A robot's base turns a full circle because its end stop isn't fixed: a loose piece slides along a straight track, pushed by a dog on the turning part. Design that sliding piece. Heights are from the track's floor.

- Track: 59.5 mm wide, up to 18.5 mm. Above it a slot 36.5 mm wide goes on through the roof, whose top is at 32 mm.
- Travel: 59 mm either way, free to slide.
- The dog pushes from either side, between 37 and 55 mm. It meets a bought polyurethane sleeve, 56 mm outside, 35 mm bore and 21 mm high, which this piece carries.
- At each end the piece meets a steel ring, 65 mm across and 18 mm high, standing on the floor.
- In a crash the ring flattens at 110 kN. The piece must survive and be used again.
- Dust and weld spatter.
- 1,500 a year.

The push comes in at 46 mm and the ring answers below 18 mm, so the piece is a short cantilever with a foot that can't tip out of its track.

The foot is 59 mm across and 18 mm high: 0.5 mm of play in the track, and the ring's full height to press on. The stem is 36 mm, also with 0.5 mm of play, and ends at 56 mm, just above the sleeve. The sleeve's 35 mm bore stretches over it and grips.

The stem is worst loaded where it leaves the foot: 110 kN × 28 mm = 3.1 kN m, over a section modulus of 4,580 mm³, gives about 670 MPa. Mild steel would bend. 42CrMo4 as sold, at about 30 HRC, yields at 650 to 750 MPa in bar of this size, so the outer fibres may just reach yield. A round section bears 1.7 times that moment before it folds, but a crash test must show that the piece stays straight enough to be used again.

In a plain corner between stem and foot, with the 0.4 mm radius that a turning tool leaves, the stress is about three times the 670 MPa, and a crack from one crash could break the stem in a later one. So a groove of 2 mm radius, 2 mm deep, lies in the foot's top face, close round the stem, and the stem runs into it without a corner. That brings the peak down to about twice. The skin there still yields in a crash, so after the crash test the groove must be checked for cracks. A fillet above the face would foul the slot's edge.

Both diameters are round and on one axis, so it is simply turned from bar.

The model, in FreeCAD:

```python
"""Stop pin."""

import math
import FreeCAD as App
import Part
from FreeCAD import Vector

LEAD_IN = 0.5
STOP_PIN = [(59, 18), (36, 56)]  # steps of (diameter, z where it ends)
RELIEF = 2  # radius and depth of the groove in the foot's top face, round the stem


def polar(r, angle):
    return r * math.cos(math.radians(angle)), r * math.sin(math.radians(angle))


def relieved(steps):
    """The profile of a foot and its stem; the stem runs into a groove in the foot's face, without a corner."""
    (foot, face), (stem, top) = steps
    R, r, floor = foot / 2, stem / 2, face - RELIEF

    def point(x, z):
        return Vector(x, 0, z)

    def on_arc(center, angle):
        x, z = polar(RELIEF, angle)
        return point(center + x, face + z)

    # both roundings have their centres level with the foot's face
    outer = r + 1.5 * RELIEF - RELIEF * math.tan(math.radians(22.5))
    inner = r + RELIEF
    slope = [on_arc(outer, angle) for angle in (-45, -67.5, -90)]
    root = [on_arc(inner, angle) for angle in (-90, -135, -180)]

    foot_side = Part.makePolygon([
        point(0, 0),
        point(R - LEAD_IN, 0),
        point(R, LEAD_IN),
        point(R, face - LEAD_IN),
        point(R - LEAD_IN, face),
        point(r + 2.5 * RELIEF, face),
        slope[0],
    ])
    groove_floor = Part.LineSegment(slope[2], root[0]).toShape()
    stem_side = Part.makePolygon([
        root[2],
        point(r, top - LEAD_IN),
        point(r - LEAD_IN, top),
        point(0, top),
        point(0, 0),
    ])
    return Part.Wire(
        foot_side.Edges
        + [Part.Arc(*slope).toShape(), groove_floor, Part.Arc(*root).toShape()]
        + stem_side.Edges
    )


profile = Part.Face(relieved(STOP_PIN))
result = profile.revolve(Vector(0, 0, 0), Vector(0, 0, 1), 360)
Part.show(result)
```
